Bought parallel grippers lift filled pens, 16 mm across and up to 0.1 kg, out of their nests. Each jaw needs a finger: four per machine, 120 a year.

Datum: the upper of two M3 threads in the jaw's outer face. The second thread is 7 mm below it, the jaw ends 11 mm below, and its face is 8 mm wide; the threads are 5 mm deep. The gripper's body overhangs the jaws 6 mm above the datum. Open, the outer face stands 9 mm from the pen's axis. Each jaw closes by up to 3 mm with 34 N.

When the gripper is down, the pen's top is 17 mm below the datum, and the nest's rim 90 mm below it. The pen must hang straight, must not be scratched, and must be set down upright. Going down, the open fingers must pass the pen freely. Other pen diameters will get other fingers.

A flat finger would touch the pen on one line and let it swing. A shallow hollow of 7.94 mm radius, cut with a ball mill, holds the wall across 8.4 mm. It is 36 mm long, so it grips the top 32 mm of the pen and keeps it straight.

The finger is acetal, milled from plate: soft enough for a painted pen and cheap to change. It measures 16 × 53 × 8 mm and hangs outside the jaw, its gripping face against the jaw's outer face. Two M3 x 12 screws leave 4 mm of thread in the jaw.

The hollow is 1.2 mm deep. Open, its floor is 10.2 mm from the axis, 2.2 mm clear of the pen. Closed, it could reach 7.2 mm, so 0.8 mm of travel is left to keep the grip tight.

With all 34 N at the tip, the section through the lower screw hole sees 34 × 42 / (12.6 × 8² / 6) = 11 MPa, well within acetal.

The model, in CadQuery:

```python
"""Finger. Lies with the gripping face up: x runs from the upper end, 4 mm above the datum, down to the tip."""

import math

import cadquery as cq

CLEAR = {3: 3.4, 4: 4.5, 5: 5.5, 6: 6.6, 8: 9, 10: 11, 16: 17.5}  # clearance holes to ISO 273
FINGER = (16, 53, 8)
FINGER_HOLES = (4, 11)
GROOVE_R, GROOVE_DEEP, GROOVE_L = 7.94, 1.2, 36  # the fingers' hollow

width, length, t = FINGER

finger = (
    cq.Workplane("XY", origin=(0, 0, -t))
    .box(length, width, t, centered=(False, True, False))
    .edges("|Z")
    .fillet(1.5)
    .faces(">Z")
    .workplane(origin=(0, 0, 0))
    .pushPoints([(x, 0) for x in FINGER_HOLES])
    .hole(CLEAR[3])
)

hollow = (
    cq.Workplane("XZ", origin=(length - GROOVE_L, 0, GROOVE_R - GROOVE_DEEP))
    .moveTo(-GROOVE_R, 0)
    .threePointArc((-GROOVE_R * math.sqrt(0.5), GROOVE_R * math.sqrt(0.5)), (0, GROOVE_R))
    .lineTo(GROOVE_L + 1, GROOVE_R)
    .lineTo(GROOVE_L + 1, 0)
    .close()
    .revolve(360, (0, 0), (1, 0))
)

result = finger.cut(hollow)
```
